- Floor for the battery of a spraying drone, in a recess on top of its plastic tank.
- Datum: centre of the recess. Its floor measures 196 × 216 mm, and the walls lean outward.
- Battery: 140 × 206 × 100 mm, 4.2 kg, changed at every flight. It warms up in use.
- Two straps, 25 mm wide and 2 mm thick, go round the battery and under this part, 56 mm before and behind the centre.
- The tank has four M4 threaded inserts at (±84, ±92). The tank shrinks unevenly: the distance between two opposite corners, 249 mm, may be out by 2.8 mm either way.
- Load: 3 g landings, about 125 N.
- Spilled spray and rinsing water run into the recess.
- 1,000 a year; keep it cheap and light.

The inserts' scatter is the awkward part of this job. Two M4 screws in 7 mm holes take up 7 - 4 = 3 mm either way, just over the 2.8 mm expected. Holes this wide need heavy 12 mm washers under the screw heads. Their centres lie at least 9 mm from the edge, which leaves 5.5 mm of material.

The plate is 186 × 206 mm, so it keeps 5 mm clear of the recess on every side and can shift with the screws.

I rout it from 2 mm phenolic laminate, which is light, cheap and doesn't rust. It stands on spacers, so that the straps pass beneath.

Four slots, 33 × 6 mm, let the straps through. They start exactly at the battery's sides, 70 mm from the centre, so the straps pull straight down and hold it sideways too. Eighteen slanted slots let air reach the battery's underside and let liquid drain. The strips between them are 12 mm wide.

The model, in CadQuery:

```python
"""Battery plate."""

import cadquery as cq

BAY_W = 196
BAY_L = 216
BAY_SCREWS = [(x, y) for x in (-84, 84) for y in (-92, 92)]
BATTERY_PLATE_HOLE = 7
BATTERY = (140, 206, 100)
BATTERY_PLATE_T = 2
STRAP_Y = 56
STRAP_W = 25


part = (
    cq.Workplane("XY")
    .rect(BAY_W - 10, BAY_L - 10)
    .extrude(BATTERY_PLATE_T)
    .edges("|Z")
    .fillet(10)
    .faces(">Z")
    .workplane()
    .pushPoints(BAY_SCREWS)
    .hole(BATTERY_PLATE_HOLE)
    .faces(">Z")
    .workplane()
    .rarray(BATTERY[0] + 6, 2 * STRAP_Y, 2, 2)
    .slot2D(STRAP_W + 8, 6, 90)
    .cutThruAll()
)
for side in (-1, 1):  # cooling slots
    part = (
        part.faces(">Z")
        .workplane()
        .pushPoints([(side * 32, 20 * k) for k in range(-4, 5)])
        .slot2D(48, 6, side * 25)
        .cutThruAll()
    )

result = part
```
